We need 2,000 posts a year to hold the roof of a small quadcopter 25 mm above its floor. Four go into each craft, and they should all be the same piece.

An M2.5 screw comes in from each end. At the top it reaches 3 mm into the post; at the bottom 3 or 4 mm, depending on the place.

In a hard pull-up the battery loads the roof with 9 N, and one post may have to take it all. On two of the posts, soft sleeves with 4.3 mm bores are pushed on and must grip by stretching a little. Squeezed under the roof, they also pull on the post with an estimated 15 N. Every gram counts.

The sleeves settle the diameter: 4.5 mm stretches a 4.3 mm bore by 0.2 mm. That leaves 1 mm of wall round an M2.5 thread. The battery pushes and the sleeves pull, so the larger of these loads is 15 N. On 11 mm² of metal beside the thread that is 1.4 MPa. The screw itself loads that metal far more: tightened to 0.3 N m, it pulls with about 0.3 / (0.2 × 0.0025) = 600 N, or 55 MPa. Aluminium 6061-T6 yields at about 275 MPa, so it is ample and steel would only add mass.

The post is turned from bar drawn to 4.5 mm, so only its ends are cut. A rolled diamond knurl gives the sleeves and the fingers some hold. Rolling raises its crests above the bar, so it is kept shallow, at most 4.7 mm across: there the bores stretch by up to 0.4 mm instead of 0.2 mm, or 9%, which soft sleeves bear.

Both ends are the same, so it can't be fitted the wrong way round. Each has 5.5 mm of full thread, which leaves 1.5 mm beyond the longest screw. Drilled right through, the post would need a long thin drill; two blind holes leave about 11 mm solid in the middle. A countersink starts the screw, and 0.3 mm chamfers help the sleeves on.

CAD program (CadQuery, mm):

```python
"""Post. Tapped M2.5 from both ends."""

import math
import cadquery as cq

BAY_H = 25
M25 = 2.5
M25_CORE = 2.05
M25_MOUTH = 2.8
TAP_ROOM = 0.8
POST_D = 4.5
POST_CHAMFER = 0.3
POST_THREAD = 5.5


def tapped_hole(depth):
    """The room of a blind M2.5 hole that runs along +z: countersink, thread, core and the drill's point."""
    drilled, point = depth + TAP_ROOM, M25_CORE / 2 / math.tan(math.radians(59))
    return (
        cq.Workplane("XZ")
        .polyline([(0, 0), (M25_MOUTH / 2, 0), (M25 / 2, (M25_MOUTH - M25) / 2), (M25 / 2, depth), (M25_CORE / 2, depth),
                   (M25_CORE / 2, drilled), (0, drilled + point)])
        .close()
        .revolve(360, (0, 0), (0, 1))
    )


# the diamond knurl is rolled on the lathe, and drawn plain
post = cq.Workplane("XY").circle(POST_D / 2).extrude(BAY_H).edges("%CIRCLE").chamfer(POST_CHAMFER)

hole = tapped_hole(POST_THREAD)
post = post.cut(hole).cut(hole.mirror("XY", (0, 0, BAY_H / 2)))

result = post
```
